Two small solenoid valves, 15 g each, lie stacked in a pump unit on a foam pad, and one part must hold them down. Measured from the table and the unit's centre, the stack's top is at z = 31.2 mm; it spans y = 11 to 26 and x = -24 to -4. The only fixing point is a boss at (-12, 31.5) with its top at z = 26, for a 2.2 mm tapping screw with a 4.2 mm head. A circuit board hangs above with its underside at z = 33.6, and under it the 4.2 mm head of one of its screws, at (-14, 30), reaches down to z = 31.8. In the post the unit sees shocks of 30 g, which throw the valves upward with 8.8 N. 20,000 are needed each year.

The stack's top is 5.2 mm above the boss, so the clamp is a Z-shaped strip: a foot on the boss, a wall up the valves' side and a lip over the top one. The lip reaches 12.6 mm from the wall, past the middle of the 15 mm wide valves. Its top comes to 32.8 mm, which leaves 0.8 mm under the board. The wall passes the head of the board's screw by only 0.2 mm, so the clamp is pushed against the valves while its own screw is tightened.

The worst section is in the foot beside the screw's head, 10.9 mm from the valves' middle. There 8.8 × 10.9 = 96 N mm acts on a strip 8 mm wide and 1.6 mm thick, which gives about 28 MPa. The clamp is made of PBT with 30% glass, which breaks at about 130 MPa and carries that easily.

The material is chosen for its stiffness. ABS would carry the stress too, but its modulus is only about 2300 MPa: under 8.8 N foot, wall and lip would bend so far that the lip's end rises about 1.8 mm and strikes the board, 1 mm too far. The glass-filled PBT has about 9500 MPa, so the end rises about 0.4 mm and stays clear of the board. A 1.2 mm strip of it would rise about 1 mm, nearly all of the 1.2 mm that it would have above it.

It is moulded on edge, so the whole Z lies in the parting plane without undercuts. Only the 2.5 mm screw hole needs a slide.

The model, in build123d:

```python
"""Valve clamp, of PBT with 30% glass: ABS would bend up to the board."""

from build123d import *

CLEAR = 2.5
PORT_HEIGHT = 24.7
SOLENOID_Y = 18.5
SOLENOID = (20, 15, 13)
SOLENOID_Z = (PORT_HEIGHT - SOLENOID[2], PORT_HEIGHT)
CLAMP_X, CLAMP_Y, CLAMP_Z, CLAMP_WIDTH, CLAMP_WALL = -12, 31.5, 26, 8, 1.6
DRAFT = 1

top, web = SOLENOID_Z[1] + SOLENOID[2] / 2, SOLENOID_Y + SOLENOID[1] / 2 + 0.1
with BuildPart() as clamp:
    with BuildSketch(Plane.YZ.offset(CLAMP_X)):
        Polygon((SOLENOID_Y - 5, top), (web, top), (web + 0.2, CLAMP_Z), (CLAMP_Y + 3.5, CLAMP_Z), (CLAMP_Y + 3.5, CLAMP_Z + CLAMP_WALL), (web + 0.2 + CLAMP_WALL, CLAMP_Z + CLAMP_WALL),
                (web + CLAMP_WALL, top + CLAMP_WALL), (SOLENOID_Y - 5, top + CLAMP_WALL), align=None)
    extrude(amount=CLAMP_WIDTH / 2, both=True, taper=DRAFT * 0.6)
    with Locations((CLAMP_X, CLAMP_Y, CLAMP_Z)):
        Cylinder(CLEAR / 2, 2 * CLAMP_WALL, mode=Mode.SUBTRACT)

result = clamp.part
```
